- The radiating conductor of a toy remote's aerial, 100,000 a year.
- Soldered in a 1.2 mm hole of a 1.6 mm board. Datum: the hole's centre on the board's back.
- It leaves the back of the board, then runs upward parallel to it, 3.5 mm behind.
- The shells leave it a channel 1.1 mm across in two places: an open saddle 4 to 5.4 mm above the hole, and their top wall from 12.8 to 14.5 mm.
- From 14.5 to 204.5 mm above the hole it stands in a soft plastic tube with a 3 mm bore, closed by a cap at the top and held in a rigid collar up to 24 mm above the hole. It must not touch the cap.
- The radio needs at least 200 mm of upright length.
- Children bend the aerial right over; it should stand straight again afterwards.

The tube is soft, so the wire has to bring the aerial upright again. Spring steel can take about 1,800 MPa before it stays bent. A 1 mm wire then springs back from a radius of 0.5 x 205,000 / 1,800 = 57 mm. Brass would keep its bend at roughly twice that radius.

For this aerial 57 mm is not enough. Bent right over, the 176.5 mm above the collar would have to form an even half circle to stay at 176.5 / 3.14 = 56 mm. A push at the tip curves the lower part about 1.5 times as sharply, to 37 mm: 0.5 x 205,000 / 37 = 2,800 MPa. A 1 mm wire would stay bent. This one is therefore 0.6 mm thick, and springs back from 0.3 x 205,000 / 1,800 = 34 mm. It has an eighth of the stiffness of 1 mm wire, 1,300 N mm2, but still holds the aerial up: tube and cap weigh about 4 g, and the wire alone carries 3.14 x 3.14 x 1,300 / (4 x 176.5 x 176.5) = 0.1 N, or 10 g, at its tip before it buckles.

The wire passes the 1.1 mm channel and the 1.2 mm hole, but with 0.5 mm and 0.6 mm of play. So that it can't rock on its solder, the shells' designer is asked to narrow the channel to 0.7 mm, and the board's designer the hole to 0.8 mm.

It is cut from straightened wire and bent once, square, at a radius of 2 mm. The short leg goes through the board and stands 1 mm out of its front for the solder. The long leg ends 200.5 mm above the hole. That meets the 200 mm, and stays 4 mm inside the tube's end while the aerial is straight. Bent right over, the wire can lie up to 1.2 mm to the inside of the tube's curve and run at most 3.14 x 1.2 = 3.8 mm further, which still leaves 0.2 mm to the cap. If it ended at 203 mm, only 1.5 mm inside the tube, its sharp cut end would press on the cap. Steel takes solder poorly, so it gets a thin nickel plating, and is baked afterwards against brittleness.

CAD program (build123d, mm):

```python
"""Antenna wire. Up is +Y and the board's front faces +Z; the hole's centre on the board's back lies at (0, 72, 3.5)."""

from build123d import *

BOARD_T = 1.6
ANTENNA_TOP = 279
SENDER_Z = 3.5
WIRE_D = 0.6  # springs back from a radius of 34
WIRE_Y = 72
WIRE_BEND, WIRE_END, WIRE_TOP = 2, SENDER_Z + BOARD_T + 1, ANTENNA_TOP - 6.5  # the top lies 4 inside the tube, clear of the cap when the aerial is bent over

with BuildPart() as wire:
    with BuildLine(Plane.YZ):
        FilletPolyline((WIRE_TOP, 0), (WIRE_Y, 0), (WIRE_Y, WIRE_END), radius=WIRE_BEND)
    with BuildSketch(Plane.XZ.offset(-WIRE_TOP)):
        Circle(WIRE_D / 2)
    sweep()

result = wire.part
```
